- Purpose: fasten a diaphragm and its two discs to a connecting rod. Datum: the underside of the upper disc.
- Above the datum: an aluminium disc, 3.7 mm thick over its middle 16 mm, is cast round the stud's end. Its gas side must stay closed.
- Below: 1 mm of clamped rubber with an 8 mm square hole, then a 7 mm support disc with an 8.2 mm square hole.
- Next, 0.25 mm of shims with a 6.2 mm bore, then the aluminium rod: 2.3 mm of clearance hole and an M6 thread to 13 mm deep.
- The stack is screwed in at 5 Nm by turning the support disc. The rubber must not be twisted, nor squeezed harder by more torque.
- Working pull: 180 N, a billion times.
- Quantity: 12,000 a year.

Torque arrives at the support disc and must reach the thread without passing through rubber. An 8 mm square neck does this, like that of a coach bolt. It is 8 mm long below the datum, exactly rubber plus support disc, so it stops on the shims, and further torque only loads the steel.

The square runs 1.1 mm into the cast disc and keys it. Above it a round head, 13 mm across and 1.5 thick, holds the disc, with 1.1 mm of aluminium over and under it.

Head, square and shank all come from one blank, so I cold-head the stud from 304 and roll its thread on a 5.35 mm shank. There is no machining, and rolling favours fatigue life. At 5 Nm the preload is about 5 / (0.2 × 0.006) = 4.2 kN, or some 210 MPa on the thread's stress area of 20.1 mm². The 180 N pull hardly changes that.

The model, in OpenSCAD:

```openscad
// Stud. Tightened to 5 Nm until its square neck stops on the shims: torque and preload stay in the steel.

$fn = 96;
eps = 0.01;

CLAMPED_T = 1;
NECK = 8;
STUD_L = 11.5;
STUD_BLANK = 5.35;
RUN_OUT = 1.5;
// the stud's head, inside the clamping disc
ANCHOR_D = 13;
ANCHOR_FROM = 1.1;
ANCHOR_TO = 2.6;
SUPPORT_T = 7;
NECK_L = CLAMPED_T + SUPPORT_T;
NECK_R = 1;    // corners of the square neck
ROOT_R = 0.3;  // fillet under the neck

tip = -NECK_L - STUD_L;
r = STUD_BLANK / 2;

module turned_body() {
    rotate_extrude()
        polygon(concat(
            [[0, ANCHOR_TO], [ANCHOR_D / 2, ANCHOR_TO], [ANCHOR_D / 2, ANCHOR_FROM],
             [r + 1, ANCHOR_FROM], [r + 1, -NECK_L]],
            [for (a = [90 : 7.5 : 180])
                [r + ROOT_R + ROOT_R * cos(a), -NECK_L - ROOT_R + ROOT_R * sin(a)]],
            [[r, -NECK_L - RUN_OUT], [3, -NECK_L - RUN_OUT], [3, tip], [0, tip]]
        ));
}

module square_neck() {
    translate([0, 0, -NECK_L])
        linear_extrude(NECK_L + ANCHOR_FROM + eps)
            offset(r = NECK_R)
                square(NECK - 2 * NECK_R, center = true);
}

union() {
    turned_body();
    square_neck();
}
```
